In a compact 400 V three-phase motor, the front end of the winding comes within 0.7 mm of the earthed aluminium shield. We need an insulating barrier between them.

It rests on four lugs and two axle bosses of the shield, whose tops lie in one plane. That plane is the datum. At this level the shield's bearing hub is 28.7 mm across and passes through the barrier. The shield's rim surrounds it at 73.2 mm across.

The winding head is a ring from 42 to 66 mm across, concentric with the hub, and starts 0.7 mm above the datum.

Four M4 tie screws pass on a 73 mm circle, at top, bottom and both sides. Each wears an insulating sleeve, 4.4 mm inside and 5 mm outside, which butts against the barrier.

Each phase sees 230 V. The motor runs continuously in air up to 40 °C. There is no mechanical load beyond handling. Quantity: 5,000 a year.

With 0.7 mm between winding and shield, the barrier has to be thin. I use 0.25 mm polyester film, which withstands several kilovolts and leaves 0.45 mm to the winding. It is a flat piece, so a steel-rule die cuts it in one stroke. An adhesive face holds it on the lugs and bosses.

The outside is 72 mm, which reaches 3 mm past the winding head between the screws and still drops inside the 73.2 mm rim. The 29 mm hole clears the hub by about 0.15 mm a side and reaches 6.5 mm inward of the winding head.

The tie screws stand on a 73 mm circle, just outside the film's edge, so their 4.4 mm holes become open notches. The 5 mm sleeves overlap the notch edges by 0.3 mm. Film and sleeve therefore meet without leaving a bare length of screw facing the winding.

CAD program (CadQuery, mm):

```python
"""Head barrier. Film between the winding's head and the front shield."""

import cadquery as cq

TIE_PCD = 73
SHIELD_HUB = 28
BARRIER_D = 72
BARRIER_T = 0.25
TIE_SLEEVE_BORE = 4.4

ties = (
    cq.Workplane("XY")
    .polarArray(TIE_PCD / 2, 0, 360, 4)
    .circle(TIE_SLEEVE_BORE / 2)
    .extrude(BARRIER_T)
)

barrier = (
    cq.Workplane("XY")
    .circle(BARRIER_D / 2)
    .circle(SHIELD_HUB / 2 + 0.5)
    .extrude(BARRIER_T)
    .cut(ties)
)

result = barrier
```
